The black chest panel of a delivery robot frames a portrait screen and two cameras. It fills an opening in the white body shell and must lie flush with it. 500 a year; guests touch it, staff wipe it.

Datum: the robot's axis and the floor (z).
- The white shell is a cylinder of 265 mm radius, cut by a flat 214 mm ahead of the axis. Below z 458 the cut slopes forward by 20 degrees; at the top it rolls back with a 60 mm radius.
- The opening is 320 mm wide from z 456 to 1052, narrows to a rounded tip at z 313, and flares to about 385 mm at z 1092, where it ends.
- Screen glass: 287 x 488 mm, its corners rounded to 3 mm, centred at z 770, its front 213.5 mm ahead. The screen's housing round and behind it, 300 x 504 mm, reaches 211 mm ahead.
- Two lenses, 19 mm across, 47 mm apart, at z 1038.
- Depth camera: front 64 x 25 mm with round ends, at z 394, leaning with the slope.
- The frame behind lies 175 mm ahead of the axis.

Nearly 800 mm tall, this panel would need a very large injection mould for 500 pieces a year. It is vacuum-formed from ABS to a 3 mm wall on a one-sided tool, trimmed on the router and painted.

The outside repeats the shell's own flat, slope and roll, so both surfaces meet flush, with a 0.6 mm gap along the opening's edge. An 8 mm radius where the flat meets the cylinder keeps the sheet from thinning at a sharp edge. Everything faces forward, so the panel lifts straight off its tool.

The screen's window is 288 x 489 mm, 0.5 mm clear on each side, and the glass ends 0.5 mm behind the face. About 15 mm of panel remains beside it. The lens holes are 20 mm across, and the depth camera's slot is 65.5 x 25.5 mm seen from the front.

The back stays plain, as the screen's housing lies against it. Bosses bonded to it above and below the housing can reach the frame, 36 mm further back.

The part in CadQuery (millimetres):

```python
"""Front panel."""

import math
import cadquery as cq

WALL = 3  # outer covers
BODY_R = 265
RING_BOTTOM = 234
SHOULDER_Z = 1092
PANEL_Y, PANEL_KNEE_Z, PANEL_SLOPE, PANEL_KNEE_R = -214, 458, 20, 150
PANEL_ROLL_R, PANEL_EDGE_R, PANEL_BACK_Y, CAP_TOP = 60, 8, -183, 1106
SHIELD = [(0, 293, 88), (105, 369, 320), (159.5, 456, 130), (159.5, 1052, 60), (181, 1084, 40), (215, 1108)]
SCREEN_W, SCREEN_H, SCREEN_Z = 287, 488, 770
SCREEN_CORNER_R = 3
LENS_D, LENS_PITCH, LENS_Z = 19, 47, 1038
DEPTH_W, DEPTH_H, DEPTH_Z = 64, 25, 394
FAR = 1500  # longer than the robot, for cuts through all


def sin(degrees):
    return math.sin(math.radians(degrees))


def tan(degrees):
    return math.tan(math.radians(degrees))


def mirrored(half):
    return [*half, *[(-u, *rest) for u, *rest in reversed(half) if u]]


def outline(corners):
    """A closed outline with rounded corners."""
    points = [corner[:2] for corner in corners]
    sketch = cq.Sketch().polygon([*points, points[0]])
    for u, v, radius in (corner for corner in corners if len(corner) > 2):
        sketch = sketch.reset().vertices(cq.selectors.NearestToPointSelector((u, v, 0))).fillet(radius)
    return sketch.reset()


def front_form(inset):
    """The body's cylinder, cut by the shield's flat, its slope and the roll at its top."""
    low, high, radius = RING_BOTTOM - 40, SHOULDER_Z + 7, BODY_R - inset
    flat_y, knee_z, top = PANEL_Y + inset, PANEL_KNEE_Z - inset * tan(PANEL_SLOPE / 2), CAP_TOP - inset
    slope_end = (flat_y - (knee_z - low + 20) * tan(PANEL_SLOPE), low - 20)
    profile = [
        slope_end,
        (flat_y, knee_z, PANEL_KNEE_R + inset),
        (flat_y, top, PANEL_ROLL_R - inset),
        (10, top),
        (10, low - 20),
    ]

    def on_rim(edge):
        middle = edge.positionAt(0.5)
        return (
            abs(math.hypot(middle.x, middle.y) - radius) < 0.01
            and middle.y < 0
            and low + 1 < middle.z < high - 0.5
        )

    return (
        cq.Workplane("XY", origin=(0, 0, low))
        .circle(radius)
        .extrude(high - low)
        .rotate((0, 0, 0), (0, 0, 1), 90)
        .intersect(cq.Workplane("YZ").placeSketch(outline(profile)).extrude(FAR, both=True))
        .edges()
        .filter(on_rim)
        .fillet(PANEL_EDGE_R - inset)
    )


trim = cq.Workplane("XY", origin=(0, PANEL_BACK_Y - FAR, RING_BOTTOM)).box(
    2 * FAR, FAR, SHOULDER_Z - RING_BOTTOM, centered=(True, False, False)
)
shield = cq.Workplane("XZ").placeSketch(outline(mirrored(SHIELD))).extrude(FAR, both=True)
screen_window = (
    cq.Workplane("XZ", origin=(0, 0, SCREEN_Z))
    .rect(SCREEN_W + 1, SCREEN_H + 1)
    .extrude(FAR, both=True)
    .edges("|Y")
    .fillet(SCREEN_CORNER_R + 0.5)
)
depth_window = (
    cq.Workplane("XZ", origin=(0, 0, DEPTH_Z - WALL / 2 * sin(PANEL_SLOPE)))
    .slot2D(DEPTH_W + 1.5, DEPTH_H + 0.5)
    .extrude(FAR, both=True)
)
lens_holes = (
    cq.Workplane("XZ")
    .pushPoints([(-LENS_PITCH / 2, LENS_Z), (LENS_PITCH / 2, LENS_Z)])
    .circle((LENS_D + 1) / 2)
    .extrude(FAR, both=True)
)

result = (
    front_form(0)
    .cut(front_form(WALL))
    .intersect(trim)
    .intersect(shield)
    .cut(screen_window)
    .cut(depth_window)
    .cut(lens_holes)
)
```
